Job: carry the drive from a mitre gear to the wave generator that turns a robot's tool. Peak torque is 0.67 N m, top speed 5,000 rpm.

All positions are along the shaft from the apex of the mitre gears:

- mitre gear, 8 mm bore, from 11 to 22 mm, with a 0.5 mm shim behind it
- 688 bearings (8 × 16 × 5) from 28.5 to 33.5 and from 45 to 50 mm, with a loose spacer between their inner rings
- wave generator, 8 mm bore, from 50 to 61 mm

Gear and wave generator have keyways for 2 mm keys, 6 mm long, and both must come off for service. The bearings' inner rings turn with the shaft. Their faces are 10.6 mm across, and nothing may touch the seals outside that. The room is greased. Quantity: 500 a year.

Everything on this shaft can be stacked against one collar. It is 10.5 mm across, within the inner ring's face, and fills the 6 mm between shim and first bearing. An M3 thread in each end takes a screw that draws the parts against it: the gear from one side; the bearings, spacer and wave generator from the other. Each end stops 0.5 mm short of its hub, so the screw clamps the hub and not the shaft.

The bearing journal is 8.006 mm for a light press, since these rings turn with the shaft. The keyed ends are 7.99 mm, so bearings and hubs slip over them.

The keyseats are 1.2 mm deep and leave 1.3 mm above the M3 thread. Counting only the 5.6 mm core round that thread, 0.67 N m gives about 21 MPa. I turn it from 42CrMo4 bar, mill the keyseats and oil it; nothing here needs hardening.

The model, in OpenSCAD:

```openscad
// Tool shaft.

$fn = 96;

TIGHT = 0.012;
LEAD = 0.3;  // lead-in chamfers
PITCH = 0.5;  // M3
J6_SEAT = 46;
SHAFT_D = 8;
SHAFT_COLLAR = 10.5;
INNER_BEARING = 28.5;
MITRE_FACE = 11;
MITRE_BACK = 22;
SHIM = 0.5;

KEY_DEPTH = 1.2;  // DIN 6885: in the shaft
J6_CASE_X = J6_SEAT + 4;
J6_HUB_END = J6_CASE_X + 11;

SMALL_KEY = [2, 6];  // width, length
MITRE_KEY = MITRE_FACE + 3;
KEYED_END = SHAFT_D - 0.01;
JOURNAL = SHAFT_D + TIGHT / 2;

bottom = MITRE_FACE + 0.5;
collar = MITRE_BACK + SHIM;
end = J6_HUB_END - 0.5;

// A wrist shaft, with a keyed end on each side of its collar and bearing seats.
module blank() {
    rotate_extrude()
        polygon([
            [0, bottom],
            [KEYED_END / 2 - LEAD, bottom],
            [KEYED_END / 2, bottom + LEAD],
            [KEYED_END / 2, collar],
            [SHAFT_COLLAR / 2 - LEAD, collar],
            [SHAFT_COLLAR / 2, collar + LEAD],
            [SHAFT_COLLAR / 2, INNER_BEARING - LEAD],
            [SHAFT_COLLAR / 2 - LEAD, INNER_BEARING],
            [JOURNAL / 2, INNER_BEARING],
            [JOURNAL / 2, J6_CASE_X],
            [KEYED_END / 2, J6_CASE_X],
            [KEYED_END / 2, end - LEAD],
            [KEYED_END / 2 - LEAD, end],
            [0, end]
        ]);
}

// A keyseat with round ends on +x of the shaft.
module keyseat(shaft, width, start, length) {
    translate([shaft / 2 - KEY_DEPTH, 0, start + length / 2])
        rotate([0, 90, 0])
            linear_extrude(width)
                hull()
                    for (x = [-1, 1] * (length - width) / 2)
                        translate([x, 0]) circle(d = width);
}

// A tapped hole down from z = 0, drilled three pitches past the thread.
module tapped(d, depth, above = 1) {
    r = d / 2;
    core = (d - PITCH) / 2;
    deep = depth + 3 * PITCH;
    drill_point = core / tan(59);
    rotate_extrude()
        polygon([
            [0, -deep - drill_point],
            [core, -deep],
            [core, -depth],
            [r, -depth],
            [r, above],
            [0, above]
        ]);
}

difference() {
    blank();

    for (start = [MITRE_KEY, J6_CASE_X + 3.5])
        keyseat(SHAFT_D, SMALL_KEY[0], start, SMALL_KEY[1]);

    // end screws
    translate([0, 0, bottom]) rotate([180, 0, 0]) tapped(3, 8);
    translate([0, 0, end]) tapped(3, 8);
}
```
